Background: the guide blocks of a lifting bed are screwed to a welded frame whose faces are never quite in place. At assembly each block is slid up to its post, and the gap left behind it is filled.

Requirements for the filler:
- The gap is 2 mm as a rule, and anything from 0.5 to 4 mm.
- The block's foot is 130 x 40 mm. Two M16 screws pass through the gap on its long centre line, each 45 mm from the middle.
- The frame plate has 22 mm holes, so the screws may sit up to 3 mm off their centres.
- The screws clamp with about 80 kN each, and the joint must hold 9 kN of side load by friction without settling.
- It stays in place for the vehicle's life, in a damp bay.
- Four gaps a vehicle, 48 a year.

The gap differs at every post, so this is one outline cut in several thicknesses; the usual one is 2 mm. Laser cutting suits that, since the same cutting path serves any sheet and no tool is needed for 48 a year.

The shim covers the whole 130 x 40 mm foot, with 5 mm corner radii. Over the frame's 22 mm holes about 4,400 mm² of it bears, so 160 kN presses with 36 MPa. Plain DC01 sheet bears this without settling, and comes in close thicknesses up to 3 mm. A wider gap takes two shims, such as 2 + 2 mm for 4 mm.

The two holes are 17.5 mm, to fit the M16 screws and not the frame's 22 mm holes. The shim thus moves with the block while it is being set, and always lies square under the foot. I keep the holes closed: the block is loose at that moment anyway, and open slots would cost bearing area. Zinc plating keeps rust from creeping into the joint.

CAD program (CadQuery, mm):

```python
"""Guide shim."""

import cadquery as cq

GUIDE_SHIM_T = 2
BLOCK_T = 40
BLOCK_W = 130
BLOCK_BOLTS = 90
CLEAR = {3: 3.4, 4: 4.5, 5: 5.5, 6: 6.6, 8: 9, 10: 11, 12: 13.5, 16: 17.5}
SIDES = (-1, 1)


def pair(span, at=(0, 0), along=0):
    """Two holes, along x (0) or y (1)."""
    return [(at[0] + s * span / 2 * (along == 0), at[1] + s * span / 2 * (along == 1)) for s in SIDES]


def make_guide_shim():
    return drilled_plate((BLOCK_W, BLOCK_T, GUIDE_SHIM_T), (pair(BLOCK_BOLTS), CLEAR[16]))


def drilled_plate(size, *patterns, radius=5):
    """A plate with round corners; each pattern is its places and their diameter."""
    plate = cq.Workplane("XY").rect(size[0], size[1]).extrude(size[2]).edges("|Z").fillet(radius)
    for points, d in patterns:
        plate = plate.cut(cq.Workplane("XY").pushPoints(points).circle(d / 2).extrude(size[2]))
    return plate


result = make_guide_shim()
```
